- Visible disc on the front of a toy robot's shoulder. It also provides the axis on which the arm spreads sideways.
- Datum: the seam between the shoulder's two shells, square to the axis.
- Front shell: round socket 16.3 mm wide with its floor 14.3 mm ahead of the seam, then a bore of 5.8 to 6 mm down to 7.4 mm. A 1.8 mm hole in the floor lies 6 mm off the axis.
- Arm hub: between 7.3 mm ahead and 7.3 mm behind, bore at least 5.7 mm. Two O-rings, 5 x 1 mm, sit in its rear end in a 6.95 mm seat and brake it on the axis.
- Rear shell: 5.5 mm bore with a floor 8.6 mm behind the seam. A 2.6 mm tapping screw comes through it from behind.
- Braking torque: 40 N mm. Made 200,000 times a year.

Three jobs lie on one axis: the visible disc, the pivot, and something for the shoulder's screw to pull on. One ABS moulding does all three.

The disc is 16 mm across and 1.8 mm thick, with a rounded edge. Its stem runs 22.8 mm back and ends 0.1 mm short of the rear shell's floor, so the screw draws cap and shells together. The stem is 5.3 mm at the tip and about 5.8 at the disc. This 0.6° taper releases it from the mould, and the thin end is where the O-rings are squeezed. A chamfer at the tip leads it through them.

The stem is cored from its end with a 2.15 mm pilot that runs to the back of the disc, which also keeps the stem's wall between 1.6 and 2.1 mm. A core that stopped 2 mm short would leave 3.8 mm of solid ABS behind the middle of the visible disc, over twice the disc's own 1.8 mm, and its face would sink there. The full core leaves 1.8 mm; the stem's wall may still show as a faint ring, so look for it on the first mouldings. The brake tries to turn the cap, so a 1.6 mm peg enters the hole in the socket: 40 N mm at 6 mm is under 7 N.

The model, in build123d:

```python
"""Shoulder cap. Z = 0 is the back of its disc, 14.3 ahead of the shoulder's seam, and Z points forward."""

import math
from build123d import *

RIB = 1.3
RIB_DRAFT = 0.6
LIP = 1.2
PILOT = 2.15
SHOULDER_CAP_D = 16
CAP_THICK = 1.5
SHOULDER_DEEP = 15.5
CAP_KEY = (0, 6)
JOURNAL = 5.3
LINK_HALF = 7.2


def grade(degrees):
    return math.tan(math.radians(degrees))


def cone(at, d, z0, z1, draft=RIB_DRAFT):
    """A round pin of diameter d at z0 that narrows toward z1 by the draft."""
    plane, high = Plane((*at, z0), x_dir=(1, 0, 0), z_dir=(0, 0, z1 - z0)), abs(z1 - z0)
    return Solid.make_cone(d / 2, d / 2 - high * grade(draft), high, plane) if draft else Solid.make_cylinder(d / 2, high, plane)


def posts(places, d, z0, z1, draft=RIB_DRAFT, mode=Mode.ADD):
    add([cone(at, d, z0, z1, draft) for at in places], mode=mode)


def holes(places, d, z0, z1, draft=0):
    posts(places, d, z0, z1, draft, Mode.SUBTRACT)


HUB_FACE, CAP_FLOOR = LINK_HALF + 0.2, SHOULDER_DEEP - CAP_THICK + 0.3  # where the shells guide the link's hub, and where the cap seats

with BuildPart() as cap:
    posts([(0, 0)], SHOULDER_CAP_D, 0, CAP_THICK + 0.3, 3)
    fillet(cap.edges().sort_by(Axis.Z)[-1], 0.9)
    end = -CAP_FLOOR - HUB_FACE - LIP + 0.1  # its stem is the spread axis and takes the shoulder's screw
    posts([(0, 0)], JOURNAL, end, 0, -RIB_DRAFT)
    chamfer(cap.edges().sort_by(Axis.Z)[0], 0.3)
    holes([(0, 0)], PILOT, end, 0, RIB_DRAFT)  # cored right to the disc, whose face would sink over a solid end
    posts([CAP_KEY], 1.6, 0, -RIB, 3)

result = cap.part
```
